In a hand crank's 4:1 planetary stage, the carrier takes the torque of three planets to the worm shaft. Measured along the shaft from its shoulder, the seat is 13.98 mm in diameter and runs from 0 to 13 mm, with a 5 x 5 x 10 mm key sunk 3 mm into it. A nut 32 mm across ends 2 mm behind the shoulder.

The planets turn on 8 x 24 mm dowels, equally spaced on an 18 mm radius. They are 12 mm wide and start at 13.2 mm. The housing leaves a 63 mm bore for the carrier, which goes in through the ring gear, 52.4 mm inside its teeth. The full load is 4 N m, by hand, in grease. Thirty a year.

The forces are small: 4 N m on three pins at 18 mm is 74 N each. What counts is where the pins stand, since unequal spacing would load one planet alone. The carrier is therefore a plain C45 disc, turned, with the three pin holes reamed about its own bore.

It is 13 mm thick and fills the seat, so each dowel has almost 12 mm of press fit, as much as stands out under its planet. The 50 mm outside leaves 3 mm of metal beyond the pin holes and 6.5 mm of room to the housing. On its way in it clears the ring gear's teeth by 1.2 mm all round.

The keyway is broached right through. The key's flat side bears on about 5 x 2 mm, and 4 N m at 7 mm radius gives 570 N, or 57 MPa, easy for C45. One pin hole lies in line with the keyway, with over 4 mm of metal between them.

CAD program (FreeCAD, mm):

```python
"""Planet carrier."""

import math
import FreeCAD as App
import Part
from FreeCAD import Vector

TIGHT = 0.02  # interference of the dowels in their holes
EDGE = 0.5  # broken edges
SPUR_MODULE = 1
SUN_TEETH = 18
PLANET_TEETH = 18
PLANET_COUNT = 3
PLANET_R = SPUR_MODULE * (SUN_TEETH + PLANET_TEETH) / 2
CARRIER_D = 50
CARRIER_T = 13
CARRIER_KEY = (5, 5, 10, 3)
PLANET_PIN = (8, 24)
CRANK_SEAT_D = 14
CRANK_KEY = (5, 5, 16, 3)


def polar(r, angles):
    return [(r * math.cos(math.radians(a)), r * math.sin(math.radians(a))) for a in angles]


def ring_of(r, count, start=0):
    return polar(r, [start + 360 * k / count for k in range(count)])


def tube(d, bore, length, edge=EDGE):
    body = Part.makeCylinder(d / 2, length).cut(Part.makeCylinder(bore / 2, length + 2, Vector(0, 0, -1)))
    rims = [e for e in body.Edges if isinstance(e.Curve, Part.Circle)]
    return body.makeChamfer(edge, rims)


PLANET_POINTS = ring_of(PLANET_R, PLANET_COUNT)
CRANK_KEYWAY_TO = CRANK_SEAT_D / 2 + CRANK_KEY[1] - CRANK_KEY[3] + 0.3

carrier = tube(CARRIER_D, CRANK_SEAT_D, CARRIER_T)

keyway = Part.makeBox(CRANK_KEYWAY_TO, CARRIER_KEY[0], CARRIER_T + 2, Vector(0, -CARRIER_KEY[0] / 2, -1))
carrier = carrier.cut(keyway)

# planet pins
for x, y in PLANET_POINTS:
    carrier = carrier.cut(Part.makeCylinder((PLANET_PIN[0] - TIGHT) / 2, CARRIER_T + 2, Vector(x, y, -1)))

result = carrier.removeSplitter()
Part.show(result)
```
